Please design the front cover of the magnet cabinet on our benchtop spectrometer. It is the face customers see, and technicians pull it off by hand.

Datum: plinth top, under the bore axis.
- Side panels: outer faces 220 mm left and right; front flanges 197 mm ahead. Leave a 1 mm seam.
- Plinth: its front edge is bowed, 229 mm ahead in the middle and 217 mm at the corners. Overhang it by 3 mm.
- Top cover: domed to a radius of 1,860 mm; it meets your upper edge 470.5 mm up in the middle.
- Four holding blocks, 30 mm tall, are taped inside your side walls at heights of 72.5 and 372.5 mm. They reach 12 mm ahead of the flanges.
- A light bar, 30 by 8 mm, is taped on centrally at 463 mm; its spigot is 4.9 mm.

Indoor use. We need 150 a year, and tooling money is short.

A shallow shell 440 mm wide and 470 mm high, at 150 a year, does not pay for an injection mould. I vacuum-form it from ABS into a hollow tool, so the tool shapes the face that shows.

Forming wants draft: 3° all round. It cannot keep the wall even: a 3 mm sheet stretches by about a fifth in area here, which leaves the 2.5 mm drawn as an average, and less at the edges. The front follows the plinth's bow, 12 mm deep, which also makes it stiffer than a flat sheet. The upper edge is an arc that continues the dome.

The shell is 34 mm deep in the middle and 22 mm at the sides. That leaves the holding blocks a flat wall before the 3 mm inside radius begins. Outside, the edge radius is 5.5 mm.

The rim is trimmed 1 mm short of the flanges, and a 5 mm hole is drilled for the lamp's spigot. At the height asked, the upper half of the light bar lies over the rounded edge, so its tape holds mainly by the lower half.

CAD program (CadQuery, mm):

```python
"""Cabinet front."""

import math
import cadquery as cq

CABINET_HALF, CABINET_BOW, CABINET_H, DOME_R = 220, 12, 481, 1860
FRONT_SEAM = -197
SEAM = 1
FORMED_WALL, FORMED_DRAFT, FORMED_R = 2.5, 3, 3  # draft and edge radius of the formed covers
LAMP_Z = 463

BOW_R = (CABINET_HALF ** 2 + CABINET_BOW ** 2) / (2 * CABINET_BOW)
BOW_CENTRE = BOW_R - CABINET_HALF - CABINET_BOW
DRAFT = math.tan(math.radians(FORMED_DRAFT))


def arched(y, half, foot, crown, radius, corner):
    """A rectangle whose upper side is an arc."""
    shoulder = crown - radius + math.sqrt(radius ** 2 - half ** 2)
    wire = (
        cq.Workplane("XZ", origin=(0, y, 0))
        .moveTo(-half, shoulder)
        .lineTo(-half, foot)
        .lineTo(half, foot)
        .lineTo(half, shoulder)
        .threePointArc((0, crown), (-half, shoulder))
        .close()
        .val()
    )
    face = cq.Face.makeFromWires(wire)
    return face.fillet2D(corner, face.Vertices()).outerWire()


def front_body(inset, past=0):
    """The bowed front as a solid, inset from its outer face. past: how far it runs on behind its rim."""
    rim, crown = FRONT_SEAM - SEAM, CABINET_H - DOME_R + math.sqrt(DOME_R ** 2 - FRONT_SEAM ** 2)
    ends = [(rim + past, inset - past * DRAFT), (rim - 50, inset + 50 * DRAFT)]
    sections = [arched(y, CABINET_HALF - i, 0.5 + i, crown - i, DOME_R - i, 9 - i) for y, i in ends]
    bow = cq.Workplane("XY", origin=(0, BOW_CENTRE, -10)).circle(BOW_R - inset).extrude(CABINET_H + 10)
    return (
        cq.Workplane(obj=cq.Solid.makeLoft(sections, True))
        .intersect(bow)
        .faces("<Y")
        .edges()
        .fillet(FORMED_R + FORMED_WALL - inset)
    )


outer, room = front_body(0), front_body(FORMED_WALL, 5)
lamp_hole = (
    cq.Workplane("XZ", origin=(0, -CABINET_HALF - CABINET_BOW, LAMP_Z))
    .circle(5 / 2)
    .extrude(-(FORMED_WALL + 0.5))
)

result = outer.cut(room).cut(lamp_hole)
```
